- One of two flexible strips under a pool robot, ahead of and behind its suction slot. They make the pump draw along the floor, and must let leaves and bumps pass.
- Datum: chassis underside, z = 0, with the pool floor at z = -18; y across the robot from its middle; x away from the slot, starting 30 mm from the slot's centreline.
- Slot: 160 mm long in y, 25 mm wide.
- Chassis: 2.5 mm thick, with five 5 mm holes at x = 6, y = 0, ±56 and ±112.
- The tracks' inner edges lie at y = ±166.
- The robot drives both ways at 0.2 m/s; the strip must not scratch the lining.
- Fitted and replaced by hand from below.
- 120,000 a year.

The strip must bend thousands of times in chlorinated water without marking the liner, so it is pressed from EPDM.

The blade hangs 14 mm down and ends 4 mm above the floor. Water enters through that low gap, yet the blade doesn't drag on a flat floor. It also enters at the sides, where the way between the two strips' ends is open, 60 mm wide and 18 mm high: 2 x 60 x 18 = 2,160 mm², against 2 x 264 x 4 = 2,112 mm² under the blades. So only about half of the water is drawn in close to the floor, and the first need is missed. A short strip of the same section, slit likewise, must close each side, on two knobs in new holes of the chassis. That leaves 2 x 60 x 4 = 480 mm² at the sides, as low as the gap under the blades. The blade thins from 2 mm at its root to 1.2 mm at its tip, and so bends easily either way. Ten slits divide it into eleven fingers on a 24 mm pitch. A leaf or a bump lifts one or two of them, while the rest keep the gap low. At 264 mm the strip reaches well past the slot and stays clear of the tracks.

Five knobs, moulded on a 2 mm flange, are pushed through the chassis from below. Their 6.4 mm heads hold behind the 5 mm holes, without screws.

The model, in build123d:

```python
"""Skirt. A slit strip beside the suction slot; z = 0 is the chassis' underside."""

import math
from build123d import *

CUT = Mode.SUBTRACT
UP = (0, 0, 1)
WALL = 2.5
DRAFT = 1
FIN_SLIT = 1.6
FLAP = 2
SKIRT_HALF = 132
SKIRT_H = 14
SKIRT_PADS = 11
SKIRT_PLUGS = (-112, -56, 0, 56, 112)
PLUG_D, PLUG_HEAD = 5, 6.4


def slope(angle):
    return math.tan(math.radians(angle))


def rect(x0, x1, y0, y1):
    return [(x0, y0), (x1, y0), (x1, y1), (x0, y1)]


def centred(w, h, x=0, y=0):
    return rect(x - w / 2, x + w / 2, y - h / 2, y + h / 2)


def outline(points, r=0, inset=0):
    """A closed outline, moved in by inset. Its corners are rounded to r, or to a point's third number."""
    ring = list(zip(points[-1:] + points[:-1], points, points[1:] + points[:1]))
    hand = math.copysign(1, sum(b[0] * c[1] - c[0] * b[1] for _, b, c in ring))
    corners = []
    for a, b, c in ring:
        come, go = Vector(b[0] - a[0], b[1] - a[1]).normalized(), Vector(c[0] - b[0], c[1] - b[1]).normalized()
        turn = math.atan2(come.cross(go).Z, come.dot(go))
        inward = Vector(0, 0, hand).cross(come + go).normalized()
        tip, radius = Vector(b[0], b[1]) + inward * (inset / math.cos(turn / 2)), b[2] if len(b) > 2 else r
        if radius:
            radius = max(radius - inset * math.copysign(1, hand * turn), 0.3)
            reach, sag = radius * math.tan(abs(turn) / 2), radius / math.cos(turn / 2) - radius
            corners.append((tip - come * reach, tip + (go - come).normalized() * sag, tip + go * reach))
        else:
            corners.append((tip,))
    edges = []
    for here, following in zip(corners, corners[1:] + corners[:1]):
        edges += [Edge.make_three_point_arc(*here)] if len(here) == 3 else []
        edges.append(Edge.make_line(here[-1], following[0]))
    return Wire(edges)


def block(points, z0, z1, draft=DRAFT, r=0, inset=0, on=Plane.XY):
    """An outline drawn from z0 to z1, narrowing by the draft."""
    foot = on.offset(z0) * outline(points, r, inset)
    if not draft:
        return Solid.extrude(Face(foot), on.z_dir * (z1 - z0))
    return Solid.make_loft([foot, on.offset(z1) * outline(points, r, inset + abs(z1 - z0) * slope(draft))], ruled=True)


def turned(points, at=(0, 0, 0), along=UP, r=0):
    """A half section (radius, height) turned about an axis."""
    return Plane(at, z_dir=along) * Solid.revolve(Face(Plane.XZ * outline(points, r)), 360, Axis.Z)


def rubber_plug(at, along, grip):
    """A knob that is pushed through a hole of the chassis."""
    return turned([(0, -1), (PLUG_D / 2, -1), (PLUG_D / 2, grip), (PLUG_HEAD / 2, grip), (PLUG_HEAD / 2, grip + 1), (1.5, grip + 3.2), (0, grip + 3.2)], at, along)


pad = 2 * SKIRT_HALF / SKIRT_PADS
with BuildPart() as skirt:
    with BuildSketch(Plane.XZ):
        Polygon((0, 0), (11, 0), (11, -FLAP), (2, -FLAP), (1.6, -SKIRT_H), (0.4, -SKIRT_H), align=None)
    extrude(amount=SKIRT_HALF, both=True)
    add([block(centred(8, FIN_SLIT, 0, k * pad - SKIRT_HALF), -SKIRT_H, -FLAP - 2, 0) for k in range(1, SKIRT_PADS)], mode=CUT)
    add([rubber_plug((6, y, 0), UP, WALL) for y in SKIRT_PLUGS])

result = skirt.part
```
